A small gearmotor needs an idling gear that slows the motion 4:1 and hands it on. It turns freely on the output axis, around a 2 mm steel core that itself turns more slowly.

Heights Z are along that axis, from the gearbox seam toward the wheel:
- Driver: nylon pinion, 9 teeth, module 0.5, profile shift +0.4, Z -3.4 to 1, on an axis 11.25 mm away.
- Driven: nylon gear, 20 teeth, module 0.75, profile shift -0.35, Z 3.3 to 4.9, on that same parallel axis.
- The parts next to it on the core end at Z -3.5 and begin at Z 5.1.
- A crown gear's teeth, 7.5 mm in radius about the other axis, reach up to Z -1.75.
- The case leaves a radius of 10.2 mm.
- With the wheel held, the driven teeth take 10 N.
- Greased for life; 80,000 a year.

The two centre distances are equal, which fixes the tooth numbers. At module 0.5, 9 and 36 teeth give 11.25 mm and the 4:1 step. At module 0.75, 10 teeth against 20 give 11.25 mm again. Both mates are nylon, so this gear is moulded in acetal.

The large wheel is 19 mm across and 1.9 mm wide. It starts at Z -1.3, 0.45 mm above the crown's teeth. The small pinion runs on to Z 4.9 and covers the driven gear's full width. With 10 N at the tip of one tooth, its root sees 6 x 10 x 1.46 / (1.6 x 1.32²) = 31 MPa.

A 6 mm hub fills the height below the wheel, and each end has 0.2 mm of play. The hub runs on a raised ring of 3.8 mm. The recess around the ring is 0.4 mm deep and hides the gate's stub, so it can't rub. The bore is 2.12 mm, a free fit on the core.

The part in CadQuery (millimetres):

```python
"""Second gear."""

import math
import cadquery as cq

CASE_DRAFT = 1.5
PIN_D = 2
GEAR_RUN = 0.12  # a gear's bore on its steel pin or core
LEAD_IN = 0.3
PRESSURE_ANGLE = 20
THINNING = 0.05
ROOT_ROUND = 0.35  # in modules


class Gear:
    def __init__(self, teeth, module, shift, tip, root, foot):  # profile shift, tip and root radius, a tooth's width at the root
        self.teeth, self.module, self.shift = teeth, module, shift
        self.tip, self.root, self.foot = tip, root, foot


SECOND_WHEEL = Gear(36, 0.5, -0.4, 9.5, 8.2, 0.9)
SLOW_PINION = Gear(10, 0.75, 0.35, 4.7, 3, 1.3)
HUB_D, THRUST_D, GATE_SINK = 6, 3.8, 0.4  # each hub runs on a raised ring; the gate's stub lies in the recess round it
SECOND_Z = (-3.3, -1.3, 0.6, 4.9)


def slope(degrees):
    return math.tan(math.radians(degrees))


def ring(*points):
    """A body turned about Z from (radius, height) corners."""
    return cq.Workplane("XZ").polyline(points).close().revolve(360, (0, 0, 0), (0, 1, 0))


def drafted(d, z0, z1, angle):
    """A round boss or core pin: d across at z0, narrowing toward z1."""
    return ring((0, z0), (d / 2, z0), (d / 2 - abs(z1 - z0) * slope(angle), z1), (0, z1))


def bore(d, z0, z1):
    """A straight bore from z0 to z1, with a lead-in at its mouth."""
    return ring((0, z0), ((d + LEAD_IN) / 2, z0), (d / 2, z0 + math.copysign(LEAD_IN, z1 - z0)), (d / 2, z1), (0, z1))


def base_radius(gear):
    return gear.module * gear.teeth / 2 * math.cos(math.radians(PRESSURE_ANGLE))


def half_tooth(gear, r):
    """Half the angle that an involute tooth fills at radius r."""
    alpha, beta = math.radians(PRESSURE_ANGLE), math.acos(base_radius(gear) / r)
    thickness = gear.module * (math.pi / 2 + 2 * gear.shift * math.tan(alpha)) - THINNING
    return thickness / (gear.module * gear.teeth) + math.tan(alpha) - alpha - math.tan(beta) + beta


def spur_gear(gear, z0, z1):
    """A spur gear with one tooth on +X: involute from the base circle out, straight below it, and rounded into the root."""
    base, foot, pitch = base_radius(gear), gear.foot / (2 * gear.root), 2 * math.pi / gear.teeth
    middle = (base + gear.tip) / 2
    at_base, at_middle, at_tip = [half_tooth(gear, r) for r in (base, middle, gear.tip)]

    def at(r, angle):
        return r * math.cos(angle), r * math.sin(angle)

    outline = cq.Workplane("XY", origin=(0, 0, z0)).moveTo(*at(gear.root, -foot))
    for k in range(gear.teeth):
        tooth = k * pitch
        outline = (
            outline.lineTo(*at(base, tooth - at_base))
            .threePointArc(at(middle, tooth - at_middle), at(gear.tip, tooth - at_tip))
            .lineTo(*at(gear.tip, tooth + at_tip))
            .threePointArc(at(middle, tooth + at_middle), at(base, tooth + at_base))
            .lineTo(*at(gear.root, tooth + foot))
            .lineTo(*at(gear.root, tooth + pitch - foot))
        )
    return (
        outline.close()
        .extrude(z1 - z0)
        .edges("|Z")
        .filter(lambda e: math.hypot(e.Center().x, e.Center().y) < gear.root + 0.01)
        .fillet(ROOT_ROUND * gear.module)
    )


def gear_hub(back, end):
    """The hub under a wheel, with its thrust ring."""
    return drafted(HUB_D, back, end + GATE_SINK, CASE_DRAFT).union(drafted(THRUST_D, end + GATE_SINK, end, CASE_DRAFT))


hub, back, face, top = SECOND_Z

result = (
    spur_gear(SECOND_WHEEL, back, face)
    .union(spur_gear(SLOW_PINION, face, top))
    .union(gear_hub(back, hub))
    .cut(bore(PIN_D + GEAR_RUN, hub, top))
)
```
